Each of the four motor axes of a screwdriving robot finds its zero when a flag on the moving part interrupts a slotted light sensor. One flag must suit all four.

Measure x outward from the carriage's end face, y from the middle of the sensor's slot, z from the rail seat.

- The end face has M3 threads at y 22 and 36, z 29.
- At the end of travel the sensor's middle lies at x 24. Its slot is 5 mm wide, open from z 12 to its top at z 22.
- A guide rail, 12.5 mm high, runs below the flag's path.
- A guide block stands out up to 14 mm past the end face, below the flag, and reaches up to z 24.
- On one axis the flange of a ball nut stands on the end face, from y 40 onward.
- The signal should come a few millimetres before the end of travel.
- Speeds reach 600 mm/s; the only load is the flag's own inertia.
- 800 a year.

A light beam needs only something thin and opaque, and the screws lie well to one side of the slot. That makes an angle of 1 mm sheet steel: laser-cut, bent once and zinc-plated.

One leg lies on the end face with two 3.4 mm holes, and ends at y 39.5, 0.5 mm short of the ball nut's flange. The other runs 30 mm out, in the middle of the slot, with 2 mm of air on each side. It passes the sensor's middle by 6 mm, so the signal comes 6 mm before the end of travel.

Along its length this arm is 9 mm high and its lower edge is at z 24.5, 2.5 mm above the sensor and 0.5 mm above the guide block. Only the last 9 mm drop as a blade, to z 15; they begin at x 21, at least 7 mm beyond the block. That puts 7 mm of blade into the slot and still clears the rail by 2.5 mm.

The model, in OpenSCAD:

```openscad
// Home flag. The carriage's end face is at x = 0, and outward is -x here; y and z are as in the brief.

$fn = 96;
eps = 0.01;

CLEARANCE = 3.4; // M3
RAIL_H = 12.5;
BLOCK_H = 24;
CARRIAGE_T = 10;
FLAG_T = 1;
FLAG_REACH = 24;
FLAG_SCREWS = [22, 36];
FLAG_Z = BLOCK_H + CARRIAGE_T / 2;

tip = -FLAG_REACH - 6;

function arc(centre, r, from, to, steps = $fn / 4) =
    [for (i = [0 : steps])
        let (a = from + (to - from) * i / steps)
        centre + r * [cos(a), sin(a)]];

// The section of bent sheet, t thick, with the given inside bend radius.
module folded(t, bend, end) {
    centre = [-t - bend, t / 2 + bend];
    polygon(concat(
        [[tip, -t / 2]],
        arc(centre, bend + t, -90, 0),
        [[0, end], [-t, end]],
        arc(centre, bend, 0, -90),
        [[tip, t / 2]]
    ));
}

difference() {
    union() {
        translate([0, 0, FLAG_Z - 4.5])
            linear_extrude(height = 9)
                folded(FLAG_T, FLAG_T, FLAG_SCREWS[1] + 3.5);

        translate([tip, -FLAG_T / 2, RAIL_H + 2.5])
            cube([3 - FLAG_REACH - tip, FLAG_T, FLAG_Z - RAIL_H - 2.5]);
    }

    for (y = FLAG_SCREWS)
        translate([eps, y, FLAG_Z])
            rotate([0, -90, 0])
                cylinder(d = CLEARANCE, h = FLAG_T + 2 * eps);
}
```
